- Keeps weld spatter off the lock screw of a switch holder and off one side of the switch.
- Datum: the cylinder face under the holder, and the holder's middle line.
- The holder's deck is 3.5 mm above the face. The lock screw is 7.7 mm from the middle line.
- Two cheeks, 16.1 mm apart and 1.55 mm thick, stand on the deck. Beside the switch their tops are 11 mm up. Each has a countersunk 2.2 mm hole, 8 mm from the middle line and 6 mm up, for an M2 × 5 screw.
- The switch's side wall is 3.5 mm from the middle line and 28.5 mm long, centred on the holder; its top is 13 mm up. A sheet hood, 31 mm long, lies over it, underside 13.4 mm up.
- It comes off whenever the switch is reset. 1,000 a year.

The cap is a short wedge with a wing at each end, milled from 6061 and black anodised. Solid metal stands up to hot spatter, and at this size hollowing it would save nothing.

Its back stands against the switch and rises to 13.5 mm, 0.1 mm above the underside of the hood, so the slit under the hood is shut to the sparks along the cap's 31 mm. From there the top slopes down at 34° to the outer edge, and spatter rolls off.

The wedge alone wouldn't shield the whole side of the switch: beyond each cheek about 4.7 mm would lie bare, with a 0.4 mm slit under the hood. So a wing 1.5 mm thick at each end lies against the switch, from 3.5 mm up to the cap's top, and makes the cap as long as the hood. A slot 1.7 mm wide and open below, up to 11.1 mm, clears each cheek by 0.1 mm above and outside. It is milled from below, which leaves its upper corners square like the cheek's.

The flat underside rests on the holder's deck and covers the lock screw. The outer edge reaches 14.5 mm from the middle line, well beyond that screw.

The wedge is 16 mm wide, so it drops between the cheeks with 0.05 mm each side. An M2 thread, 4.5 mm deep, enters from each of its ends; the screws engage about 3.4 mm. The tapping drills meet in the middle, which leaves no blind holes to hold swarf or anodising fluid. Two screws free it for resetting.

The part in CadQuery (millimetres):

```python
"""Holder cap. Keeps spatter off the holder's lock screw and the switch's side."""

import cadquery as cq

TAP_DRILL = {2: 1.6, 2.5: 2.05, 3: 2.5, 4: 3.3, 5: 4.2, 6: 5, 8: 6.8}
DECK = 3.5
CAP_L = 16  # between the holder's cheeks
WING_L, WING_T = 31, 1.5  # over both wings, as long as the hood
CHEEK_SLOT_W, CHEEK_SLOT_TOP = 1.7, 11.1  # lets each cheek through its wing
CAP_SCREW = (-8, 6)
CAP_THREAD = 4.5
SWITCH_Y = (-3.5, 9.5)
CAP_OUTLINE = [(SWITCH_Y[0], DECK), (SWITCH_Y[0], 13.5), (-14.5, 6), (-14.5, 5), (-12.5, DECK)]

cap = cq.Workplane("YZ").polyline(CAP_OUTLINE).close().extrude(WING_L / 2, both=True)

# Beyond the cheeks only the wings stay, against the switch
cap = cap.cut(
    cq.Workplane("XY")
    .pushPoints([(side * (CAP_L + WING_L) / 2, SWITCH_Y[0] - WING_T - WING_L / 2) for side in (1, -1)])
    .box(WING_L, WING_L, WING_L)
)
cap = cap.cut(
    cq.Workplane("XY")
    .pushPoints([(side * (CAP_L + CHEEK_SLOT_W) / 2, SWITCH_Y[0]) for side in (1, -1)])
    .box(CHEEK_SLOT_W, 3 * WING_T, CHEEK_SLOT_TOP, centered=(True, True, False))
)

for side in (1, -1):
    end = cq.Plane(origin=(side * CAP_L / 2, *CAP_SCREW), xDir=(0, 1, 0), normal=(side, 0, 0))
    cap = cap.copyWorkplane(cq.Workplane(end)).cboreHole(TAP_DRILL[2], 2, CAP_THREAD, CAP_L / 2)

result = cap
```
